Inside a hollow, flooded mast on an underwater vehicle, one block ties the mast's thin printed shell to an aluminium hull of 75 mm radius. From the hull's axis, the shell's ceiling is at 119 mm and its inner walls stand 17.5 mm each side of the middle; four screws a side, M2.5, come through those walls at heights of 77.5 and 115, 3.5 mm ahead of and behind the block's middle, while the hull has two blind M3 holes, 5.4 mm deep, 5 mm each side of the crown. Drag at 5 knots stays under 10 N, the room fore and aft is 30 mm, sea water surrounds everything, and 25 blocks a year are wanted.

The load is small, so corrosion and threads decide. Acetal sits on painted aluminium in sea water without forming a couple, and it takes tapped holes. I mill it from solid.

The block is 34.7 mm wide, 0.15 mm short of each wall, so the screws draw the printed shell in against it. Its top at 118.7 mm clears the ceiling by 0.3 mm, and a 75 mm radius underneath keeps it from rocking. At 15 mm long it holds two side screws abreast at each height.

The hull screws would have to be nearly 50 mm long from the top. Counterbores of 6 mm go down to a height of 100.3 mm instead, and a stock M3 x 30 then reaches about 4.5 mm into the hull and doesn't bottom.

The part in OpenSCAD (millimetres):

```openscad
// Mast bracket. Its origin is the middle of its top, 118.7 above the hull's axis, with z up and y aft.
//
// The heights below count from the hull's axis, and the stations run aft from the vehicle's nose.

$fn = 96;

HULL_R = 75;
FAIRING_WALL = 3;
BRACKET_INSET = 3.15;  // the screws draw the sintered walls in to the brackets
MAST_ROW_TOP = 122;
MAST_HALF = 20.5;
MAST_BRACKET_T = 15;
MAST_SCREW_Z = [77.5, 115];
MAST_SCREW_PITCH = 7;
MAST_FOOT_X = 5;
MAST_FOOT_Z = 100.3;
M2_5_PITCH = 0.45;  // ISO 261
SIDES = [-1, 1];

MAST_BRACKET_TOP = MAST_ROW_TOP - FAIRING_WALL - 0.3;
BRACKET_HALF = MAST_HALF - BRACKET_INSET;
eps = 1;

// A drilled hole down from the origin, with the drill's point below its depth.
module drill(d, depth) {
    rotate_extrude()
        polygon([[0, eps], [d / 2, eps], [d / 2, -depth], [0, -depth - 0.3 * d]]);
}

// A tapped hole down from the origin, with the pilot drill's deeper end.
module tap(d, pitch, depth) {
    core = d - pitch;
    translate([0, 0, -depth])
        cylinder(d = d, h = depth + eps);
    drill(core, depth + 1.6 * pitch);
}

// A counterbore whose floor lies at the origin.
module seat(d, depth) {
    cylinder(d = d, h = depth + eps);
}

// The hull's round, along y.
module saddle() {
    rotate([90, 0, 0])
        cylinder(r = HULL_R, h = MAST_BRACKET_T + 2 * eps, center = true, $fn = 720);
}

difference() {
    translate([-BRACKET_HALF, -MAST_BRACKET_T / 2, -50])
        cube([2 * BRACKET_HALF, MAST_BRACKET_T, 50]);

    translate([0, 0, -MAST_BRACKET_TOP]) {
        saddle();

        for (k = SIDES) {
            translate([k * MAST_FOOT_X, 0, MAST_FOOT_Z]) {
                seat(6, MAST_BRACKET_TOP - MAST_FOOT_Z);
                drill(3.4, 27);
            }

            for (j = SIDES, z = MAST_SCREW_Z)
                translate([k * BRACKET_HALF, j * MAST_SCREW_PITCH / 2, z])
                    rotate([0, k * 90, 0])
                        tap(2.5, M2_5_PITCH, 8);
        }
    }
}
```
